The drive wheel of a rented vehicle wears out tyres, so the tyre comes as a band that a workshop can change. This part is the band's core. Stations are from the wheel's middle, positive toward the side where the tyre comes off.

- Hub: 160.09 mm diameter, from −12 to 36, the last 2.5 mm tapered; about 14 mm thick; its end face at 36 is free to seat on, with a 137 mm collar beyond it.
- From −38 to −12 lie a cover and a flange, up to 159.96 mm diameter.
- Outside: 14 mm of moulded polyurethane, 80 mm wide, 198 mm over the tread.
- Load: 14.7 kN on the tread and 576 Nm of drive torque, without slip.
- The polyurethane must not creep sideways when the wheel turns on the spot.
- 600 a year, plus spares.

A press fit carries the torque without screws and lets the band be drawn off. The bore is 160.00 mm, so the hub is 0.09 mm too large for it. With a 5 mm band on a 14 mm hub wall that gives about 5.4 MPa. Over 45 mm of seat and with friction of 0.12 it holds 0.12 × 5.4 × π × 160 × 45 = 14.7 kN, or 1.17 kNm: twice the drive torque, and still nearly 1.5 times at the loosest fit.

A 4 mm lip turned inward at one end meets the hub's end face and sets the band's place along the axle. Its 138 mm hole clears the collar.

C45 tube suits the shape and is turned all over, as the bore must be held closely. Five grooves, 4 mm wide and 0.5 mm deep, key the polyurethane against side load where the bond alone would have to hold.

The model, in build123d:

```python
"""Rim."""

from math import hypot
from build123d import *

EDGE = 0.5  # lead-in chamfer
WHEEL_HALF = 40
RIM_R = 85
COVER_R = 80
BOND_GROOVES, BOND_W, BOND_DEPTH = (-30, -16, -2, 12, 26), 4, 0.5
HUB_END = 36
COLLAR_R = 68.5
RIM_LIP_R = COLLAR_R + 0.5
RIM = [(COVER_R, -WHEEL_HALF, EDGE), (RIM_R, -WHEEL_HALF), (RIM_R, WHEEL_HALF), (RIM_LIP_R, WHEEL_HALF, EDGE), (RIM_LIP_R, HUB_END, EDGE), (COVER_R, HUB_END)]


def chamfered(corners):
    """The points of an outline whose corners are (r, z) or (r, z, chamfer)."""
    points = []
    for before, (r, z, *size), after in zip([corners[-1], *corners], corners, [*corners[1:], corners[0]]):
        for near in (before, after) if size else ():
            share = size[0] / hypot(near[0] - r, near[1] - z)
            points.append((r + share * (near[0] - r), z + share * (near[1] - z)))
        if not size:
            points.append((r, z))
    return points


def section(corners):
    """Half the section of a turned piece."""
    with BuildSketch(Plane.XZ) as sketch:
        Polygon(*chamfered(corners), align=None)
    return sketch.sketch


def band(r0, r1, z0, z1):
    """The section of a plain ring, disc or groove."""
    return section([(r0, z0), (r1, z0), (r1, z1), (r0, z1)])


def rim_grooves(mode):
    for z in BOND_GROOVES:
        revolve(band(RIM_R - BOND_DEPTH, RIM_R, z, z + BOND_W), Axis.Z, mode=mode)


with BuildPart() as rim:
    revolve(section(RIM), Axis.Z)
    rim_grooves(Mode.SUBTRACT)

result = rim.part
```
